This panel closes the rear of a floating robot base and carries three fittings that users reach from outside. Seen from outside, with the datum at the middle of its lower edge, x/y in mm: M4 threads in the deck's edge at 0/400 and ±190/400; M4 threads in the floor plate at -234/16, -23/16 and 188/16, which also hold a brush skirt. A battery isolator for a 22 mm hole sits at -90/274, an air filling nipple with an M12 thread at -150/194, and a contents gauge, also M12, at -210/194. Corner strips stand at 45 degrees, and their inner edges begin at x ±249.3, and the deck's top is at 410. The controller's warm air needs at least 50 cm² of opening between x 50 and 210, but no finger may get through. The panel bears no load except hands on the fittings. One a year.

Since the frame carries the load, a flat 2 mm sheet of DC01 is enough, and nothing needs bending. It is 498 mm wide, which leaves 0.3 mm to the inner edge of each corner strip, and 410 mm high, up to the deck's top. With so small a gap, the panel is centred between the strips before its screws are tightened.

The laser cuts everything in one go. Six 4.5 mm holes for the M4 screws give play against threads in two separate plates. The isolator gets 22.4 mm, and the nipple and the gauge 12.5 mm each; nuts behind the sheet hold them.

The air leaves through eight slots of 140 x 6 mm at a pitch of 14 mm. Together they open 67 cm². At 6 mm a finger stays out, and the 8 mm bars between them keep the sheet stiff. Powder coating protects the cut edges too.

CAD program (build123d, mm):

```python
"""Rear panel, seen from outside. Here y counts from the ground, so the panel's lower edge, the brief's datum, is at y = 56."""

from build123d import *

CLEAR = {3: 3.4, 4: 4.5, 5: 5.5, 6: 6.6, 8: 9, 10: 11}  # ISO 273 medium
PANEL_BUTTON = 22
WIDE, LONG, DECK_Z, BEVEL, SHEET = 592, 752, 466, 46, 2
FLOOR_Z = 56
TOP_ROW, SKIRT_ROW, END_SCREWS, SIDE_SCREWS = 456, 72, 190, 260
SKIRT_SHORT = 446
SKIRT_LONG = 652
SKIRT_SHIFT = 23
PORT_THREAD = 12
ISOLATOR_AT = (-90, 330)
FILL_AT = (-150, 250)
CONTENTS_AT = (-210, 250)
DOWN = (Align.CENTER, Align.CENTER, Align.MAX)


def holes(places, d, depth):
    with Locations(*places):
        Cylinder(d / 2, depth, align=DOWN, mode=Mode.SUBTRACT)


def top_screws(side):
    pitch = END_SCREWS if side in ("front", "rear") else SIDE_SCREWS
    return [Pos(k * pitch, TOP_ROW) for k in (-1, 0, 1)]


def skirt_layout(side):
    """Length and middle of a side's skirt: three of them stop short of the pads."""
    return {"front": (SKIRT_SHORT, SKIRT_SHIFT), "right": (SKIRT_LONG, 0), "rear": (SKIRT_SHORT, -SKIRT_SHIFT), "left": (SKIRT_SHORT, 0)}[side]


def skirt_screws(long, middle=0):
    return [Pos(middle + k * (long / 2 - 12), SKIRT_ROW) for k in (-1, 0, 1)]


def panel(side):
    wide = (WIDE if side in ("front", "rear") else LONG) - 2 * BEVEL - 2
    with Locations((0, FLOOR_Z, 0)):
        Box(wide, DECK_Z - FLOOR_Z, SHEET, align=(Align.CENTER, Align.MIN, Align.MIN))
    holes([place * Pos(0, 0, SHEET) for place in top_screws(side) + skirt_screws(*skirt_layout(side))], CLEAR[4], SHEET)


with BuildPart() as sheet:
    panel("rear")
    holes([Pos(*ISOLATOR_AT, SHEET)], PANEL_BUTTON + 0.4, SHEET)
    holes([Pos(*FILL_AT, SHEET), Pos(*CONTENTS_AT, SHEET)], PORT_THREAD + 0.5, SHEET)
    with BuildSketch():  # the controller's cooling air leaves here
        with Locations((130, 330)):
            with GridLocations(0, 14, 1, 8):
                SlotOverall(140, 6)
    extrude(amount=SHEET, mode=Mode.SUBTRACT)

result = sheet.part
```
